Two counterweighted doors of a fireplace run one behind the other, 55 mm apart, and a column at each side holds their guide rods, weight tubes and pulleys. This part ties the column together at its top and again at its foot, so 2,400 are needed a year. Taking the door's rope as datum and measuring outwards, the rods (15 mm, tapped M6) are at 28 mm, the pulleys' common 11.9 mm axle at 38 and the 45 mm weight tubes at 76. The axle lies 62 mm above the rods' upper ends; the pulleys are 86 mm in diameter and 20 wide, and M6 bolts must pass close outside their rims to keep slack ropes in. A 6 mm rope terminal rises 15 mm past the rods' upper ends when its door is fully up. The rods' lower ends are 110 mm above the base. Ropes load the axle with 167 N. Free width is from 16 mm inside the datum to 114 outside.

Top and foot need the same pattern of rods and tubes, so one shape serves both, turned over at the foot. It is a U channel of 3 mm S235, laser-cut, folded twice, welded to the tubes and painted.

The web is 120 x 135 mm. It has 45.3 mm holes for the tubes, 6.6 mm holes for the rod bolts and two slots, open at the edge, for the ropes. The slots are 12 mm wide because the 6 mm terminals enter them when a door is up.

The flanges are 110 mm high, which brings the foot down to the base. At the top they carry the axle in 12.2 mm holes on both sides of the pulleys. The rear flange takes about 100 N of the ropes' pull, under 3 MPa in the hole. Two more holes in each flange, 47 mm from the axle, put the keeper bolts 1 mm outside the pulleys' rims.

The model, in CadQuery:

```python
"""Column bracket. Head of a column; turned over, its foot.

X runs outwards from the fireplace's middle, so the door's rope, the brief's datum, is at CORD_X.
Y = 0 is midway between the two doors' rods, and Z = 0 is at the rods' upper ends.
HEAD_Z and PULLEY_Z are heights in the fireplace; only their difference counts here.
"""

import math

import cadquery as cq

PLATE = 3
STUD_D = 6
M6_CLEAR = 6.6
TRACK_Y = (52, 107)
COLUMN_Y, COLUMN_X, COLUMN_DEEP, COLUMN_FLANGE, HEAD_Z = sum(TRACK_Y) / 2, (445, 565), 135, 110, 1310
CORD_X = 456
ROD_X = 484
TUBE_X = 532
TUBE_D = 45
CORD_D = 2
TERMINAL_D = 6
PULLEY_X = (CORD_X + TUBE_X) / 2
PULLEY_Z = 1372
PULLEY_D = 86
KEEPER_GAP = CORD_D / 2
KEEPER_ANGLE = 55
KEEPER_R = (PULLEY_D + STUD_D) / 2 + KEEPER_GAP
KEEPER_HOLES = [
    (
        PULLEY_X + KEEPER_R * math.sin(math.radians(turn)),
        PULLEY_Z - HEAD_Z + KEEPER_R * math.cos(math.radians(turn)),
    )
    for turn in (-KEEPER_ANGLE, KEEPER_ANGLE)
]


def trough(width, bottom, radius):
    """A block as long as the bracket, its two lower long edges rounded."""
    return (
        cq.Workplane("XY", origin=(COLUMN_X[0], 0, bottom))
        .box(COLUMN_X[1] - COLUMN_X[0], width, COLUMN_FLANGE - bottom, centered=(False, True, False))
        .edges("|X and <Z")
        .fillet(radius)
    )


tracks = [y - COLUMN_Y for y in TRACK_Y]

# Folded sheet: inside radius PLATE, outside radius 2 * PLATE
bracket = trough(COLUMN_DEEP, 0, 2 * PLATE).cut(trough(COLUMN_DEEP - 2 * PLATE, PLATE, PLATE))

# Openings in the plate
tubes = cq.Workplane("XY").pushPoints([(TUBE_X, y) for y in tracks]).circle((TUBE_D + 0.3) / 2).extrude(PLATE)
cords = cq.Workplane("XY").pushPoints([(CORD_X - 5, y) for y in tracks]).slot2D(30, 2 * TERMINAL_D).extrude(PLATE)
rods = cq.Workplane("XY").pushPoints([(ROD_X, y) for y in tracks]).circle(M6_CLEAR / 2).extrude(PLATE)

# Holes through both flanges
pulley = (
    cq.Workplane("XZ")
    .center(PULLEY_X, PULLEY_Z - HEAD_Z)
    .circle(12.2 / 2)
    .extrude(COLUMN_DEEP, both=True)
)
keepers = cq.Workplane("XZ").pushPoints(KEEPER_HOLES).circle(M6_CLEAR / 2).extrude(COLUMN_DEEP, both=True)

result = bracket.cut(tubes).cut(cords).cut(rods).cut(pulley).cut(keepers)
```
